We need a part that carries a 203 mm propeller on a drone's motor, for the rotors that turn anticlockwise seen from above: 6,000 a year.

Below it is the motor bell. Its flat top is 18.5 mm across, with a central boss 7 mm in diameter and 1.5 mm high, and three M2 threads on a 12 mm circle. Above it is the propeller's nylon hub, 13 mm in diameter and 8 mm high, with a 5.1 mm bore. The hub's underside can have a recess up to 7.8 mm across and 2.2 mm deep, in a shape that you choose. A spinner with an M5 x 0.8 thread, 10.5 mm deep, clamps the hub from above.

Clockwise propellers have three flats in that recess and must not seat here. Full power is 0.095 N m and 6 N of lift at 9,000 rpm. Customers change propellers often.

Everything here is round about one axis and has to run true at 9,000 rpm, so the part is turned from 6061-T6, then milled and drilled.

A recess, 7 mm wide and 1.7 mm deep, centres it on the bell's boss. The flange matches the bell at 18.5 mm and is 4.5 mm thick. Counterbores 2.2 mm deep sink the M2 heads under the hub and leave 2.3 mm of metal below them.

Torque goes through two flats, 5.6 mm apart, on a 7.6 mm boss 2 mm high. At a lever of about 2.5 mm each flat takes some 19 N. A hub with three flats meets the round sides of this boss and stays 2 mm high.

The M5 stud is right-handed, so drag on an anticlockwise propeller tightens the spinner. It stands 17 mm over the flange. A 4 mm relief ends 0.2 mm below the hub's top, where the thread starts, so the spinner clamps before it runs out of thread.

The model, in OpenSCAD:

```openscad
// Prop adapter.

$fn = 96;

CLEAR_20 = 2.2;
BELL_BOSS_D = 7;
BELL_BOSS_H = 1.5;
ADAPTER_D = 18.5;
ADAPTER_T = 4.5;
ADAPTER_PCD = 12;
ADAPTER_CBORE = 2.2;
DRIVE_D = 7.6;
DRIVE_FLAT = 2.8;  // a flat's distance from the axis
DRIVE_H = 2;
FLATS_CCW = 2;
STUD_D = 5;
STUD_H = 17;
STUD_RELIEF = [6.2, 7.8, 4];  // low, high, diameter
eps = 0.01;

module flange() {
    difference() {
        rotate_extrude()
            polygon([
                [0, BELL_BOSS_H + 0.2],
                [BELL_BOSS_D / 2, BELL_BOSS_H + 0.2],
                [BELL_BOSS_D / 2, 0],
                [ADAPTER_D / 2, 0],
                [ADAPTER_D / 2, ADAPTER_T - 0.5],
                [ADAPTER_D / 2 - 0.5, ADAPTER_T],
                [0, ADAPTER_T]
            ]);
        for (i = [0:2])
            rotate(90 + i * 120)
                translate([ADAPTER_PCD / 2, 0, 0]) {
                    translate([0, 0, -eps])
                        cylinder(d = CLEAR_20, h = ADAPTER_T + 2 * eps);
                    translate([0, 0, ADAPTER_T - ADAPTER_CBORE])
                        cylinder(d = 4, h = ADAPTER_CBORE + eps);
                }
    }
}

module drive() {
    translate([0, 0, ADAPTER_T - eps])
        linear_extrude(DRIVE_H + eps)
            difference() {
                circle(d = DRIVE_D);
                for (i = [0:FLATS_CCW - 1])
                    rotate(90 + i * 360 / FLATS_CCW)
                        translate([DRIVE_FLAT, -DRIVE_D / 2])
                            square([2, DRIVE_D]);
            }
}

module stud() {
    r = STUD_D / 2;
    low = STUD_RELIEF[0];
    high = STUD_RELIEF[1];
    relief = STUD_RELIEF[2];
    translate([0, 0, ADAPTER_T])
        rotate_extrude()
            polygon([
                [0, -eps],
                [r, -eps],
                [r, low],
                [relief / 2, low],
                [relief / 2, high],
                [r, high],
                [r, STUD_H - 0.6],
                [r - 0.6, STUD_H],
                [0, STUD_H]
            ]);
}

union() {
    flange();
    drive();
    stud();
}
```
